- One side of a robot's knee fork, on the thigh tube's left face.
- Datum: knee axis, on that face; y back, z up the thigh, x outward.
- Thigh tube: 50 wide, ends at z = 36. Two Ø10 cross spacers stand 2.95 out of its face at y = ±12, z = 46, with 0.5 chamfers and M5 threads in their ends.
- Bearing on the axis: 28 × 8, inner face at x = 0. Its cap has a Ø28 spigot, 2 long, and three M3 screws on a Ø36 circle.
- The shank swings 0 to 65° back. It carries two switch rollers, 7° either side of its centre line, whose nearest points are 32.8 from the axis. Pushed out by 2 they switch; at 2.8 they bottom. They must switch 1.5° past each end of the swing and stay pressed beyond.
- Load at the bearing: 770 N, mostly along the thigh.
- Two a year; indoors, dry.

Bearing and cap spigot add up to 8 + 2 = 10 mm, and that is the plate's thickness. The seat can then be bored right through in one pass. I mill the cheek from 6061 plate in two set-ups.

The head has a 32 mm radius, which clears the free rollers by 0.8. Two lobes rise to 35.1 and press them 2.4 along the shank, between switching at 2 and bottoming at 2.8. Each lobe has a ramp and an 8° dwell, so the switch stays open past the end of the swing.

Two recesses, Ø10 and 3 deep, take the spacers' ends. They carry the load, at up to about 700 N each. The chamfers at the recess's mouth and the spacer's end leave 10 × 1.95 mm to bear it, or 36 MPa, which is still little for 6061. The M5 screws only clamp.

The shank of the plate is 50 wide like the tube and ends at z = 58. The cap's three M3 threads go through.

The model, in build123d:

```python
"""Knee cheek left. Here x = 0 is the middle of its thickness, 5 outward from the brief's datum."""

import math
from build123d import *

KNEE_RANGE = (0, 65)
CLEAR = {2: 2.4, 3: 3.4, 4: 4.5, 5: 5.5}
LEAD_IN = 0.5
TUBE = 50
FORK = TUBE / 2  # half the width of the tube and of the plate
CHEEK_T, CHEEK_R, CHEEK_BLEND = 10, 32, 5.5
BEARING_D = 28
CAP_PCD = 36
CAP_SCREWS = 3
LOBE_R, LOBE_FOOT, LOBE_LEAD, LOBE_RAMP, LOBE_DWELL = 35.1, 30, 9, 7, 8  # two radii, then degrees
EAR_CORNER = 5
KNEE_CHEEK_TOP, KNEE_CHEEK_SCREWS, KNEE_PILOT = 58, [(-12, 46), (12, 46)], 3
SPACER_D = 10
HIGH = (Align.CENTER, Align.CENTER, Align.MAX)
X = Vector(1, 0, 0)
Z = Vector(0, 0, 1)


def on(origin, normal, across=None):
    """A place at origin whose z is normal."""
    return Location(Plane(origin, x_dir=across or (Z if abs(Vector(normal).Z) < 0.9 else X), z_dir=normal))


def bored(d, depth):
    """A plain hole at each active place."""
    Cylinder(d / 2, depth, align=HIGH, mode=Mode.SUBTRACT)


def sunk(mouth):
    """A 90 degree countersink or lead-in at each active place."""
    Cone(0, mouth / 2, mouth / 2, align=HIGH, mode=Mode.SUBTRACT)


def inside_corners(sketch):
    """The corners of a sketch that a cutter leaves round."""
    face, found = sketch.faces()[0], []
    for corner in face.vertices():
        at = Vector(corner)
        ways = [(1 - 2 * end) * edge.tangent_at(end) for edge in face.edges() for end in (0, 1) if (edge @ end - at).length < 1e-4]
        if sum(ways, Vector()).length > 0.05 and not face.is_inside(at + sum(ways, Vector()).normalized() * 0.1):
            found.append(corner)
    return found


def outline(points, mode=Mode.ADD):
    """A polygon, whichever way round its points go."""
    area = sum(a[0] * b[1] - a[1] * b[0] for a, b in zip(points, points[1:] + points[:1]))
    Polygon(*(points if area > 0 else points[::-1]), align=None, mode=mode)


def swung(r, degrees):
    """The point r from a joint axis, turned about x from straight down."""
    return r * math.sin(math.radians(degrees)), -r * math.cos(math.radians(degrees))


def cheek_head(z, sweep):
    """The round end of a cheek, with a switch lobe past each end of the shank's swing: a ramp, then a dwell."""
    with BuildSketch() as head:
        Circle(CHEEK_R)
        for start in (sweep[0] - LOBE_LEAD - LOBE_DWELL, sweep[1] + LOBE_LEAD):
            with BuildLine():
                dwell = ThreePointArc(*[swung(LOBE_R, start + share * LOBE_DWELL) for share in (0, 0.5, 1)])
                Polyline(dwell @ 1, swung(LOBE_FOOT, start + LOBE_DWELL + LOBE_RAMP), swung(LOBE_FOOT, start - LOBE_RAMP), dwell @ 0)
            make_face()
    with Locations((0, z)):
        add(head.sketch)


def bearing_seat(z):
    """Seat for a 6001 bearing, right through, and the tapped holes of its cap."""
    with Locations(on((CHEEK_T / 2, 0, z), X)):
        bored(BEARING_D, CHEEK_T)
        with PolarLocations(CAP_PCD / 2, CAP_SCREWS):
            bored(3, CHEEK_T)
    with Locations(*[on((side * CHEEK_T / 2, 0, z), side * X) for side in (1, -1)]):
        sunk(BEARING_D + 2 * LEAD_IN)


side = 1

with BuildPart() as cheek:
    with BuildSketch(Plane.YZ) as shape:
        outline([(-FORK, 0), (FORK, 0), (FORK, KNEE_CHEEK_TOP), (-FORK, KNEE_CHEEK_TOP)])
        fillet(shape.vertices().group_by(Axis.Y)[-1], EAR_CORNER)
        cheek_head(0, KNEE_RANGE)
        fillet(inside_corners(shape), CHEEK_BLEND)
        with Locations(*KNEE_CHEEK_SCREWS):
            Circle(CLEAR[5] / 2, mode=Mode.SUBTRACT)
    extrude(amount=CHEEK_T / 2, both=True)
    bearing_seat(0)
    with Locations(*[on((-side * CHEEK_T / 2, *at), -side * X) for at in KNEE_CHEEK_SCREWS]):
        bored(SPACER_D, KNEE_PILOT)  # takes the end of a cross spacer
        sunk(SPACER_D + 2 * LEAD_IN)

result = cheek.part
```
